Two hexagon posts, 5.5 mm across flats and 40 mm apart, hold up the rear of a laser scanner on an indoor robot. The part wanted here is the 8 mm layer directly under them. It lies on a plinth that has, from the midpoint, M3 clearance holes at 20 mm to either side, and a 2.6 mm hole and a slot, 2.4 mm deep, at 15 mm. A fabric strap passes in front of both posts, its outer face 4.7 mm from the line through them, runs back past their outer sides, and rests its lower edge on this layer; it holds a battery and can pull the posts back with 11 N at 10 mm above the layer. Each post can press down with 42 N, and the yearly need is ten.

The strap sets the width. It needs 4.7 mm in front of the posts' line, and a 10 mm wide block gives it 5 mm. Behind the line the strap runs off over the rear edge, and the other 5 mm give the screws their lever against its pull. At 49 mm long, the block leaves 4.5 mm beyond each post's axis.

Screws run up through two 3.4 mm holes into the posts and clamp the layers. The strap's pull, 11 N at 18 mm above the joint, tips the block over its chamfered rear edge, 4.6 mm from the screws: 11 × 18 / 4.6 = 43 N, or 22 N a screw, which M3 holds easily.

Two 2.2 mm pegs, 2 mm long with a lead-in, drop into the plinth's hole and slot. PA12 powder printing forms them underneath without support. A slot of 7 × 24 mm goes through the middle and ends short of the pegs.

The part in build123d (millimetres):

```python
"""Rear bridge. The upper layer. A screw runs up through deck and both layers into each rear post."""

from build123d import *

UP = (Align.CENTER, Align.CENTER, Align.MIN)
SIDES = (-1, 1)  # right, left
M3_CLEAR = 3.4
LEAD_IN = 0.4
PEG_D = 2.2
PEG_L = 2
REAR_POSTS = [(-42, s * 20) for s in SIDES]
FOOT_H = 15
BRIDGE, BRIDGE_R, BRIDGE_SLOT = (10, 49), 1.5, (7, 24)  # the rear support is two layers of this outline: a plinth, and the bridge on it
PLINTH_H = 7
BRIDGE_H = FOOT_H - PLINTH_H
BRIDGE_PEGS = [(0, s * 15) for s in SIDES]


def rod(d, z0, z1, *at, mode=Mode.ADD):
    """Upright cylinders from z0 to z1 in the part that is being built."""
    with Locations(*[(x, y, z0) for x, y in at or [(0, 0)]]):
        Cylinder(d / 2, z1 - z0, align=UP, mode=mode)


def pegs(*at):
    """Pegs under the part that is being built, with a lead-in at their ends."""
    rod(PEG_D, LEAD_IN - PEG_L, 0, *at)
    with Locations(*[(x, y, -PEG_L) for x, y in at]):
        Cone(PEG_D / 2 - LEAD_IN, PEG_D / 2, LEAD_IN, align=UP)


with BuildPart() as bridge:
    with BuildSketch():
        RectangleRounded(*BRIDGE, BRIDGE_R)
    extrude(amount=BRIDGE_H)
    chamfer(bridge.edges().group_by(Axis.Z)[0], LEAD_IN)
    with BuildSketch():
        RectangleRounded(*BRIDGE_SLOT, 1)
    extrude(amount=BRIDGE_H, mode=Mode.SUBTRACT)
    with Locations(*[(0, y) for _, y in REAR_POSTS]):
        Hole(M3_CLEAR / 2)
    pegs(*BRIDGE_PEGS)

result = bridge.part
```
